- Carries a spraying drone's flight controller, satellite receiver and radio, and keeps rotor vibration away from them.
- It stands on four rubber mounts, 12 mm across, with M3 threads at (±90, ±48) from its centre; y points rearward.
- The units are flat-based and bonded on: controller 74 × 46 mm at (0, 34), receiver 60 mm across at (0, −26), radio 24 × 44 mm at (56, 1). Together they weigh 160 g.
- Room under the cover: 105 mm to each side and 70 mm forward. Behind y = 65 the space belongs to cables that drop from the controller.
- Dry, since the cover is sealed.
- 500 a year.

The three units have flat bases and are bonded, so all the shelf needs is a flat face and four holes. I cut it by laser from 1.52 mm 5052-H32 sheet, with no bends.

It measures 196 × 120 mm. That puts 8 mm of metal outside each mount's centre across the aircraft and 12 mm along it, and a mount is 6 mm in radius, so every one is fully covered. The rear edge lies at y = 60: the controller, which ends at 57, is supported to its edge and the cables behind stay free. Corners are rounded to 10 mm.

The holes are 3.4 mm for M3 screws. The plate weighs about 96 g, so the mounts carry roughly 256 g in all. Whether they are soft enough for that mass must be measured in flight.

Tumbling takes off the burrs that could cut a cable. Under a sealed cover, bare aluminium needs no coating.

The part in FreeCAD (millimetres):

```python
"""Avionics shelf."""

import FreeCAD as App
import Part
from FreeCAD import Vector

CLEAR = {3: 3.4, 4: 4.5, 5: 5.5, 6: 6.6}  # clearance holes, ISO 273 medium
THIN = 1.52
SHELF_SIZE = (196, 120)
DAMPER_AT = (90, 48)


def four(x, y, centre=(0, 0)):
    return [(centre[0] + a * x, centre[1] + b * y) for a, b in ((1, 1), (-1, 1), (-1, -1), (1, -1))]


def holes(points, d):
    """Round holes through the shelf."""
    return [Part.makeCylinder(d / 2, THIN + 2, Vector(x, y, -1)) for x, y in points]


length, width = SHELF_SIZE
shelf = Part.makeBox(length, width, THIN, Vector(-length / 2, -width / 2, 0))
corners = [e for e in shelf.Edges if e.BoundBox.ZLength > THIN / 2]
shelf = shelf.makeFillet(10, corners)
shelf = shelf.cut(holes(four(*DAMPER_AT), CLEAR[3]))

result = shelf
Part.show(result)
```
